A vertical axis needs its carriage, 300 a year. Coordinates start at the carriage's middle: x up, y across, z forward from the drive motor's mounting face.

It sits on two guide blocks, 45.4 long, faces at z 21, centred y ±30, each with four M3 threads on a 20 mm square. The belt clamp stands between them, 30 long and within y ±15; its face is at z 33, with M3 threads at x ±6 and a 3 mm pin at the centre. The belt runs on past the clamp at both ends, and at the lowest stop its idler's fork comes under the carriage; both stay within y ±12 and reach no higher than z 32. The housing's side walls fill y 46 to 50 on both sides, up to z 30. A fixed cover strip, 75 wide, fills z 41 to 44.

The tool plate lies at z 46: M5 screws at x ±17.5, y ±46, and 5 mm dowels at x 0, y ±46. Bumpers with M5 studs screw into both ends at y −27, z 29. The home flag is held on the upper end by two M3 screws, at y 15.5 and 22, z 36.

The moving load is 6.9 kg, up to 93 mm forward, lifted with 102 N. Length may reach 75 mm.

Most of this carriage lives inside a housing, while its tool plate is outside and a fixed strip lies between. The section therefore goes round the strip: a body 86 mm wide inside the walls, and two cheeks that pass over them to z 46.

It is milled from 6061-T6, 60 mm long, which covers the 45.4 mm blocks. The body clears the walls by 3 mm a side, and the cheeks clear their front edges by 1 mm. A recess 77 mm wide, with its floor at z 39, leaves 2 mm behind the strip and 1 mm beside it.

The cheeks are 15 mm deep from front to back, so the M5 plate screws get a full thread and the dowels a long seat. A 32 mm channel makes room for the belt clamp and leaves 6 mm of metal above it. Guide screws are sunk from the front, so all of them can be reached before the strip and plate go on.

The model, in FreeCAD:

```python
"""Z carriage."""

import FreeCAD as App
import Part
from FreeCAD import Vector

MODULE_W = 100
STRIP_W = 75
CARRIAGE_Z = (21, 39)
CEILING = 33
CHANNEL_W = 32
ANCHOR_SCREWS = [(-6, 0), (6, 0)]
ANCHOR_SEAT = 36
FLAG_SCREWS = [(8, 36), (14.5, 36)]
BUMPER_TAP = 9
MGN12_SCREW = 3
MGN12_HOLES = [(x, y) for x in (-10, 10) for y in (-10, 10)]
DOWEL_D = 5
PIN_D = 3
DOWEL_PRESS = DOWEL_D - 0.02
PIN_SLIP = PIN_D + 0.03
Z_LIP = 30
CHEEK_TOP = 46
PLATE_SCREWS = (35, 92)
PITCH = {3: 0.5, 4: 0.7, 5: 0.8, 6: 1}
CLEAR = {3: 3.4, 4: 4.5, 5: 5.5, 6: 6.6}
SINK = {3: 6.2, 4: 7.5, 5: 9.5, 6: 11}
WAYS = {"+X": Vector(1, 0, 0), "-X": Vector(-1, 0, 0), "+Z": Vector(0, 0, 1), "-Z": Vector(0, 0, -1)}

RAILS = (-30, 30)
CARRIAGE = 60
SEAT = 34
SWITCH_Y = 30
BUMPER = (-27, 29)
BLOCK_SCREWS = [(x, r + y) for r in RAILS for x, y in MGN12_HOLES]


def span(size, middle=0):
    return middle - size / 2, middle + size / 2


def corners(a, b):
    return [(x, y) for x in span(a) for y in span(b)]


def spots(side, level, points):
    """Places on the face that looks toward side; the points are the two other coordinates."""
    k = "XYZ".index(side[1])
    return [(Vector(*p[:k], level, *p[k:]), WAYS[side]) for p in points]


def drill(places, d, depth):
    return [Part.makeCylinder(d / 2, depth, p, -way) for p, way in places]


def tap(places, m, depth):
    """A blind thread, with its core hole three pitches deeper."""
    core, bottom = m - PITCH[m], depth + 3 * PITCH[m]
    tips = [Part.makeCone(core / 2, 0, 0.3 * core, p - way * bottom, -way) for p, way in places]
    return drill(places, m, depth) + drill(places, core, bottom) + tips


def counterbore(places, m, sunk, depth):
    return drill(places, CLEAR[m], depth) + drill(places, SINK[m], sunk)


def lead_in(places, d, size=0.3):
    return [Part.makeCone(d / 2 + size, d / 2, size, p, -way) for p, way in places]


def seat(places, d, depth):
    """A reamed or bored hole with a lead-in."""
    return drill(places, d, depth) + lead_in(places, d)


def bumper_seats():
    return spots("-X", -CARRIAGE / 2, [BUMPER]) + spots("+X", CARRIAGE / 2, [BUMPER])


def carriage_holes(top):
    flag_screws = [(SWITCH_Y - y, z) for y, z in FLAG_SCREWS]
    return (
        counterbore(spots("+Z", top, BLOCK_SCREWS), MGN12_SCREW, top - SEAT, top)
        + counterbore(spots("+Z", top, ANCHOR_SCREWS), 3, top - ANCHOR_SEAT, top)
        + seat(spots("-Z", CEILING, [(0, 0)]), PIN_SLIP, top)
        + tap(spots("+X", CARRIAGE / 2, flag_screws), 3, 6)
        + tap(bumper_seats(), 5, BUMPER_TAP)
    )


body_y = 86 / 2
cheek_y = (MODULE_W + 2) / 2
strip_y = (STRIP_W + 2) / 2
channel_y = CHANNEL_W / 2
bottom, floor = CARRIAGE_Z
lip = Z_LIP + 1

half = [
    (channel_y, CEILING),
    (channel_y, bottom),
    (body_y, bottom),
    (body_y, lip),
    (cheek_y, lip),
    (cheek_y, CHEEK_TOP),
    (strip_y, CHEEK_TOP),
    (strip_y, floor),
]
outline = half + [(-y, z) for y, z in reversed(half)]
points = [Vector(-CARRIAGE / 2, y, z) for y, z in outline]
profile = Part.Face(Part.makePolygon(points + points[:1]))
carriage = profile.extrude(Vector(CARRIAGE, 0, 0))

holes = carriage_holes(CHEEK_TOP)
holes += drill(spots("+Z", CHEEK_TOP, corners(*PLATE_SCREWS)), 5, CHEEK_TOP - Z_LIP - 1)
holes += seat(spots("+Z", CHEEK_TOP, [(0, y) for y in span(PLATE_SCREWS[1])]), DOWEL_PRESS, CHEEK_TOP - Z_LIP - 1)

result = carriage.cut(holes).removeSplitter()
Part.show(result)
```
